A steel motor bracket, 3 mm thick, has to pass its torque to a softwood beam and still slide freely along the bolts, so that the bracket can line itself up. Design the piece that sits on each bolt.

From the beam's rear face outward: your part, then a steel washer 15 mm across and 1 thick, then an M5 nut. The bolt comes through the beam in a 5.5 mm hole and is fully tightened. The bracket's hole is 10.4 mm in diameter. The middle of its thickness is nominally 4.5 mm from the beam, and it needs 1.5 mm of travel each way. The bolts are 28 mm apart.

Side load is up to 70 N on one bolt, if the other takes nothing. The movement is small and happens mainly at assembly. Indoors, no lubrication. Two per robot, so twenty a year.

The nut must clamp something solid, or it would pinch the bracket. A flanged sleeve does that: bolt, washer and sleeve lock together, and the bracket floats on the outside.

The body is 10 mm in diameter and 6 mm long. With the bracket's 3 mm on it, 3 mm of travel is left, 1.5 each way. In the 10.4 mm hole there is 0.4 mm of play.

Against the wood a flange 16 mm across and 1.5 thick spreads the bolt's force over about 177 mm². The bare 10 mm end would press on only 55 mm², and so would sink into the softwood at a third of the force. The flange also keeps the bracket off the beam.

Brass is turned from bar. It slides dry on steel without rusting, and 70 N over 10 × 3 mm is only 2.3 N/mm². The bore is 5.5 mm for the M5 bolt, and a 0.4 mm chamfer leads the bracket on.

CAD program (build123d, mm):

```python
"""Anchor sleeve."""

from build123d import *

ON_BASE = (Align.CENTER, Align.CENTER, Align.MIN)
CLEAR = {2: 2.2, 3: 3.4, 3.5: 4, 4: 4.5, 5: 5.5, 6: 6.6}
ANCHOR_D = 10
ANCHOR_L = 6
ANCHOR_FLANGE = (16, 1.5)

with BuildPart() as sleeve:
    Cylinder(ANCHOR_FLANGE[0] / 2, ANCHOR_FLANGE[1], align=ON_BASE)
    Cylinder(ANCHOR_D / 2, ANCHOR_FLANGE[1] + ANCHOR_L, align=ON_BASE)
    chamfer(sleeve.edges().group_by(Axis.Z)[-1], 0.4)
    Hole(CLEAR[5] / 2)

result = sleeve.part
```
